For carrying, a drone's camera gimbal needs a cover that goes on from the front and comes off by hand without tools. In mm, x is from the centreline, y rearward, z up from the ground. The gimbal's axes cross at (0, -66.5, 18). Its fork ends are round, radius 7, out to x ±15.9; between them the camera's barrel lies along x, radius 8.5, out to x ±11.7; the camera's snout is 19 wide, 13 high and reaches y -76.5. Unpowered, it must be held within about 5°. The hull's front face is at y -50, with an opening ±20 wide whose side walls have windows from y -47.5 to -44.3, z 14.2 to 19.8. The belly's front wall has a notch 16.2 wide, its floor at z 7.55, open back to y -47. The nose overhangs at z 31.5. It should show the lens inside, survive knocks in a rucksack and stay clear of the ground. Yearly need: 20,000.

The cover must be see-through, tough and springy, so it is moulded in smoked PC, 1.2 mm thick. It is a tub with its foot at z 8 and a narrower collar up to z 31.3, just under the nose.

Two slits in each side free a leaf with a barb, whose crest at x 20.75 catches about 0.7 mm behind the window's edge. The leaf is 15.5 mm long to the barb's face and 6.6 mm wide at its root. Pressed 8 mm from the root it lets go at about 4 N, easy to pinch. A lip 16 mm wide at the floor rests in the belly's notch and carries the weight.

Inside, ribs stand 0.3 mm from the fork's round ends and under the snout, which keeps the limp gimbal to an estimated 3°.

The piece draws along y. Slits and open edges lean 3.5°, so the mould's halves close on each other without scraping.

The model, in CadQuery:

```python
"""Gimbal shield."""

import math
import cadquery as cq

WALL = 1.0
DRAFT = 0.7
PLAY = 0.3  # between mouldings that move
SIDES = (1, -1)
PITCH_Y = -66.5
PITCH_Z = 18
SEAM = 36 - PLAY  # below the front arms
CHIN = 31.5  # underside of the nose tray
HULL_FRONT = -50
BAY_BACK = -42.5
SNOUT = (9.5, 6.5, -9.5)
YOKE_IN = 12
YOKE_T = 1.4
YOKE_R = 7
COVER_H = 2.5
SHIELD_WALL, SHIELD_BOW, SHIELD_BACK = 1.2, 87, HULL_FRONT + 0.05
SHIELD_FOOT, SHIELD_BAND, SHIELD_TOP, FOOT_R = 8, (24.3, 26.1), CHIN - 0.2, 3.6
TUB_PLANS = {SHIELD_FOOT - 1: (-78.4, 18.8, 4.5), SHIELD_BAND[1]: (-79, 19.8, 4.5)}  # at a height: front, half width, corner radius
BAND_PLAN, COLLAR_PLAN = (-79.8, 20.8, 4.6), (-75, 18.6, 3.6)
SHUT_OFF = 3.5  # the lean of slits and open edges, where the mould's halves shut on each other
SNAP_Z, SNAP_ROOT, SNAP_Y, SNAP_TIP, SNAP_X, LEAF_H = 17, -63, -47.5, -44.6, 20.75, 6.6  # the two latches: height, root, the barb's face, tip and crest, width at the root
LIP_W, LIP_END = 16, -47.5  # the floor's lip, which lies in a notch of the belly cover
CRADLE_RIBS, SNOUT_RIBS = (PITCH_Z - 3.5, PITCH_Z + 3.5), (-4, 4)  # heights of the ribs in the corners, and x of those on the floor; they hold the unpowered gimbal


def tan(degrees):
    return math.tan(math.radians(degrees))


def block(x0, x1, z0, z1, front, back, draft):
    """A block that narrows from front to back by its draft."""
    inset = (back - front) * tan(draft)
    return (
        cq.Workplane("XZ", origin=((x0 + x1) / 2, front, (z0 + z1) / 2))
        .rect(x1 - x0, z1 - z0)
        .workplane(offset=front - back)
        .rect(x1 - x0 - 2 * inset, z1 - z0 - 2 * inset)
        .loft(ruled=True)
    )


def side_prism(points, x0, x1):
    """A (y, z) polygon drawn from x0 to x1."""
    return cq.Workplane("YZ", origin=(x0, 0, 0)).polyline(points).close().extrude(x1 - x0)


YOKE_OUT = YOKE_IN + YOKE_T


def bowed(plan, z, inset=0.0):
    """A plan of the shield: a bowed front, round corners, and sides that open toward the hull by their draft."""
    front, half, corner = plan
    way = cq.Vector(half - corner, -math.sqrt((SHIELD_BOW - corner) ** 2 - (half - corner) ** 2)).normalized()
    side = cq.Vector(math.cos(math.radians(DRAFT)), -math.sin(math.radians(DRAFT)))
    hub = cq.Vector(0, front + SHIELD_BOW) + way * (SHIELD_BOW - corner)
    start, middle, end = (hub + out * (corner - inset) for out in (way, (way + side).normalized(), side))
    back_y = BAY_BACK + inset
    back_x = end.x + tan(DRAFT) * (back_y - end.y)
    return (
        cq.Workplane("XY", origin=(0, 0, z))
        .moveTo(-start.x, start.y)
        .threePointArc((0, front + inset), (start.x, start.y))
        .threePointArc((middle.x, middle.y), (end.x, end.y))
        .lineTo(back_x, back_y)
        .lineTo(-back_x, back_y)
        .lineTo(-end.x, end.y)
        .threePointArc((-middle.x, middle.y), (-start.x, start.y))
        .close()
    )


def layer(z0, z1):
    """What lies between two heights at the shield's front; it opens toward the hull by its draft."""
    return block(-30, 30, z0, z1, BAND_PLAN[0] - 1, BAY_BACK + 3, -DRAFT)


def shield_tub(inset=0.0):
    """The tub's outside, or the room that lies inset inside it."""
    tub = cq.Solid.makeLoft([bowed(plan, z, inset).val() for z, plan in TUB_PLANS.items()], True)
    return (
        cq.Workplane(obj=tub)
        .intersect(layer(SHIELD_FOOT + inset, SHIELD_BAND[1] - (inset or SHIELD_WALL / 2)))
        .faces("<Z")
        .edges("not >Y")
        .fillet(FOOT_R - inset)
    )


def shield_collar(inset=0.0, past=0.0):
    """Its top edge falls toward the front."""
    side = [
        (-85, 22),
        (-85, SHIELD_TOP + past - (85 + SHIELD_BACK) * tan(SHUT_OFF)),
        (-35, SHIELD_TOP + past - (35 + SHIELD_BACK) * tan(SHUT_OFF)),
        (-35, 22),
    ]
    return bowed(COLLAR_PLAN, SHIELD_BAND[0], inset).extrude(36 - SHIELD_BAND[0]).intersect(side_prism(side, -30, 30))


def behind_shield():
    """All that lies behind the shield's rim, which follows the hull's draft."""
    lean = lambda z: SHIELD_BACK + (SEAM - z) * tan(0.52) - 0.1
    return side_prism([(lean(-5), -5), (-30, -5), (-30, 45), (lean(45), 45)], -35, 35)


def leaf_edge(way, y, slit=0):
    """The (y, z) of a latch's upper (1) or lower (-1) edge, or with slit of the slit's far side."""
    taper = (y - SNAP_ROOT) * tan(SHUT_OFF)
    return y, SNAP_Z + way * (LEAF_H / 2 + (WALL + taper if slit else -taper))


def latch_slit(way):
    """The upper (1) or lower (-1) slit that frees the latch's leaf from the tub's side."""
    points = [leaf_edge(way, SNAP_ROOT), leaf_edge(way, BAY_BACK), leaf_edge(way, BAY_BACK, 1), leaf_edge(way, SNAP_ROOT, 1)]
    return side_prism(points, 16, 24).edges("|X").edges("<Y").fillet(0.45)


def leaf_zone(end):
    return side_prism([leaf_edge(way, y) for way, y in ((-1, SNAP_ROOT), (-1, end), (1, end), (1, SNAP_ROOT))], 16, 24)


def gimbal_cradle():
    """Ribs that stand PLAY off the yoke's round ends and the camera's snout; the shoulder is the snout's upper stop."""
    front = PITCH_Y - YOKE_R - 5
    ribs = cq.Workplane("XY")
    for z in CRADLE_RIBS:
        ribs = ribs.union(block(YOKE_OUT - 0.4, 23, z - 0.65, z + 0.65, front, PITCH_Y - 4, DRAFT))
    ends = cq.Workplane("YZ", origin=(0, PITCH_Y, PITCH_Z)).circle(YOKE_R + PLAY).extrude(YOKE_OUT + COVER_H + PLAY)
    ribs = ribs.cut(ends).mirror("YZ", union=True)
    for x in SNOUT_RIBS:
        ribs = ribs.union(block(x - 0.65, x + 0.65, 5, PITCH_Z - SNOUT[1] - PLAY, front, PITCH_Y - 6, DRAFT))
    return ribs.intersect(shield_tub(SHIELD_WALL / 2))


def make_gimbal_shield():
    """Pinched at its two latches, it draws off forward. Each barb lies 0.7 behind the bay's wall, and lets go at about 4 N."""
    band = bowed(BAND_PLAN, 20).extrude(10).intersect(layer(*SHIELD_BAND))
    # the collar's foot on the band is rounded
    foot = cq.selectors.BoxSelector((-19, -75.2, SHIELD_BAND[1] - 0.2), (19, BAY_BACK - 5, SHIELD_BAND[1] + 0.6))
    shield = shield_tub().union(band).union(shield_collar()).edges(foot).fillet(SHIELD_WALL / 2)

    room = shield_tub(SHIELD_WALL).faces(">Z").edges("not >Y").fillet(SHIELD_WALL / 2)
    shield = shield.cut(room).cut(shield_collar(SHIELD_WALL, 2)).union(gimbal_cradle())

    leaves = leaf_zone(SNAP_TIP).mirror("YZ", union=True)
    lip = block(-LIP_W / 2, LIP_W / 2, SHIELD_FOOT - 0.42, 12, SHIELD_BACK - 1, LIP_END, 3)
    shield = shield.cut(behind_shield().cut(leaves).cut(lip))
    for way in SIDES:
        shield = shield.cut(latch_slit(way).mirror("YZ", union=True))

    barb = (
        cq.Workplane("XY", origin=(0, 0, 10))
        .polyline([(18.9, SNAP_Y), (SNAP_X, SNAP_Y), (SNAP_X, SNAP_Y + 0.5), (19.2, SNAP_TIP), (18.9, SNAP_TIP)])
        .close()
        .extrude(14)
        .intersect(leaf_zone(SNAP_TIP))
    )
    return shield.union(barb.mirror("YZ", union=True))


result = make_gimbal_shield()
```
